Breaks spray liquid into droplets under a drone. The disc's speed sets the droplet size, so it must run true and load every part of its rim alike.

- Shaft: 5 mm, with a flat from 15 to 25 mm below the motor's mounting face, where the shaft ends.
- A 3 mm plate lies directly under that face; its screw heads stand 1.7 mm below it.
- Liquid: 5 L/min in four 4.2 mm jets, 23 mm from the axis.
- Motor: up to 15,000 rpm, 0.25 N m continuous.
- Rim speed of at least 60 m/s at full speed, for the finest droplets.
- Taken off for cleaning with a hand tool.
- Abrasive, corrosive spray.
- 1,000 a year.

Torque caps the diameter. Bringing 0.083 kg/s to the rim of an 84 mm disc at 15,000 rpm takes 0.083 x 66 m/s x 0.042 = 0.23 N m. A 90 mm disc would take 0.27, more than the motor gives continuously. At 84 mm the rim runs at 66 m/s, above the 60 asked.

The disc is turned from 6061-T6 bar, which gives a true bore and rim, then anodised. Hoop stress is highest at the bore, about 0.83 x 2,700 x 66² = 10 MPa, so the floor need be only 2 mm thick.

The jets land in a flat well of 26 mm radius. From there a 22° cone rises to the rim, with 72 milled grooves 0.7 mm deep. They drive the liquid round, so that it does not slip, and part it into equal threads of 69 mL/min each.

A 15 mm boss below takes an M3 set screw onto the shaft's flat. The screw sits on one side only, so balance at full speed is to be tested.

The model, in CadQuery:

```python
"""Spray disc. The liquid spreads in its well; the grooves bring it up to speed, and it leaves the teeth of the rim in even threads.
z points up along the shaft, and the motor's mounting face lies at z = -281.8."""

import cadquery as cq

DISC_D, DISC_SCREW_Z, DISC_GROOVES = 84, -303, (72, 1.587, 0.7)  # count, cutter and depth
DISC_SHAFT_D = 5
Y = cq.Vector(0, 1, 0)

DISC_OUTSIDE = [(6.5, -308), (7.5, -307), (7.5, -298), (26, -298), (DISC_D / 2, -291.8), (DISC_D / 2, -290)]
DISC_INSIDE = [(DISC_D / 2 - 1, -290), (26, -296), (DISC_SHAFT_D / 2, -296), (DISC_SHAFT_D / 2, -308)]
DISC_SCREW = (3, 6.5)  # thread and length


def disc_groove():
    """The centre of a groove, from the foot of the cone to beyond the rim."""
    (rim, foot), (_, d, depth) = (cq.Vector(r, 0, z) for r, z in DISC_INSIDE[:2]), DISC_GROOVES
    slope = (rim - foot).normalized()
    lift = slope.cross(Y) * (d / 2 - depth)
    return foot + slope * 1.5 + lift, rim + slope * 3 + lift


(start, end), (count, d, _) = disc_groove(), DISC_GROOVES
length = (end - start).Length
groove = (
    cq.Workplane(cq.Plane(origin=start, xDir=(end - start).cross(Y), normal=Y))
    .moveTo(0, -d / 2)
    .lineTo(0.01, -d / 2)
    .tangentArcPoint((d / 2, -0.01), relative=False)
    .lineTo(d / 2, length)
    .lineTo(0, length)
    .close()
    .revolve(360, (0, 0), (0, 1))
    .val()
)
grooves = cq.Workplane("XY").polarArray(0, 0, 360, count).eachpoint(lambda place: groove.moved(place))

m, screw_length = DISC_SCREW
screw_hole = (
    cq.Workplane("YZ", origin=(DISC_OUTSIDE[1][0], 0, DISC_SCREW_Z))
    .circle(m / 2)
    .extrude(-screw_length)
)

result = (
    cq.Workplane("XZ")
    .polyline(DISC_OUTSIDE + DISC_INSIDE)
    .close()
    .revolve(360, (0, 0), (0, 1))
    .rotate((0, 0, 0), (0, 0, 1), 180 / count)
    .cut(screw_hole)
    .cut(grooves)
)
```
